The hub carries a mower's blade on its motor shaft at 3,000 rpm, with 0.3 N m in normal work and 0.45 at peak. Heights are from the blade's underside, upward.

The blade is 2 mm thick, with a 16.1 mm bore and four holes for M5 on a 32 mm circle. The shaft is 10 mm thick and comes down to 4 mm. Its last 12 mm have a flat 4 mm from the axis, and its end is tapped M5.

Above sits the motor housing. Its floor is at 25 mm, and a 25 mm wide seal boss hangs from it to 19 mm. Four screw heads reach down to 21.8 mm, within 23 mm of the axis. The lip of a rubber bellows hooks under the housing's edge, down to 23.2 mm and in to 31 mm from the axis.

Long wet grass must not wind its way to the seal. Blades are changed often, hubs seldom. Plan for 3,000 a year.

A spinning part with a true bore and a true blade seat is a turning job, and 6061-T6 keeps it light and free of rust.

The blade centres on a 15.9 mm spigot and lies against a 46 mm face, into which its four M5 screws are threaded. Only those come out for a new blade.

The shaft enters a 10.02 mm bore and stops on a 4 mm floor. A screw through the floor into the shaft's end holds the hub on, and a set screw at 9.5 mm bears on the flat to carry torque.

Against grass, the top flares to a 60 mm rim round a 54 mm recess. The rim rises to 22.5 mm and so overlaps the seal boss by 3.5 mm: a stem has to climb over it to reach the shaft. The recess floor, at 17 mm, clears the boss by 2 mm and the screw heads by 4.8. The rim stays 0.7 mm below the bellows' lip and 1 mm inside it, so it can grow neither wider nor taller by much.

CAD program (CadQuery, mm):

```python
"""Blade hub."""

import cadquery as cq

CLEAR_M5 = 5.5
BLADE_T = 2
BLADE_PCD = 32
BLADE_PILOT = 16
SPINDLE_D = 10
HUB_BORE_FLOOR, HUB_RECESS, HUB_RECESS_D, HUB_GRUB_Z = 4, 17, 54, 9.5
BLADE_HUB = [(BLADE_PILOT - 0.1, BLADE_T), (46, 14), (60, 22.5)]
HUB_BORE = SPINDLE_D + 0.02
EDGE = 0.5


def shaft_profile(steps):
    """(radius, z) along a stepped shaft, with a chamfer on each outer corner."""
    points, start, sizes = [], 0, [0, *(d for d, _ in steps), 0]
    for k, (d, end) in enumerate(steps):
        points += [(d / 2 - EDGE, start), (d / 2, start + EDGE)] if sizes[k] < d else [(d / 2, start)]
        points += [(d / 2, end - EDGE), (d / 2 - EDGE, end)] if sizes[k + 2] < d else [(d / 2, end)]
        start = end
    return points


def shaft(steps):
    points = [(0, 0), *shaft_profile(steps), (0, steps[-1][1])]
    return cq.Workplane("XZ").polyline(points).close().revolve(360, (0, 0), (0, 1))


hub = (
    shaft(BLADE_HUB)
    # the rim keeps grass from winding in
    .copyWorkplane(cq.Workplane("XY", origin=(0, 0, HUB_RECESS)))
    .circle(HUB_RECESS_D / 2)
    .cutBlind(BLADE_HUB[-1][1] - HUB_RECESS)
    .copyWorkplane(cq.Workplane("XY", origin=(0, 0, HUB_BORE_FLOOR)))
    .circle(HUB_BORE / 2)
    .cutBlind(HUB_RECESS - HUB_BORE_FLOOR)
    .copyWorkplane(cq.Workplane("XY"))
    .circle(CLEAR_M5 / 2)
    .cutBlind(HUB_BORE_FLOOR)
    .copyWorkplane(cq.Workplane("XY"))
    .polarArray(BLADE_PCD / 2, 45, 360, 4)
    .circle(5 / 2)
    .cutBlind(HUB_RECESS)
    .copyWorkplane(cq.Workplane("YZ", origin=(0, 0, HUB_GRUB_Z)))
    .circle(5 / 2)
    .cutBlind(BLADE_HUB[1][0])
)

result = hub
```
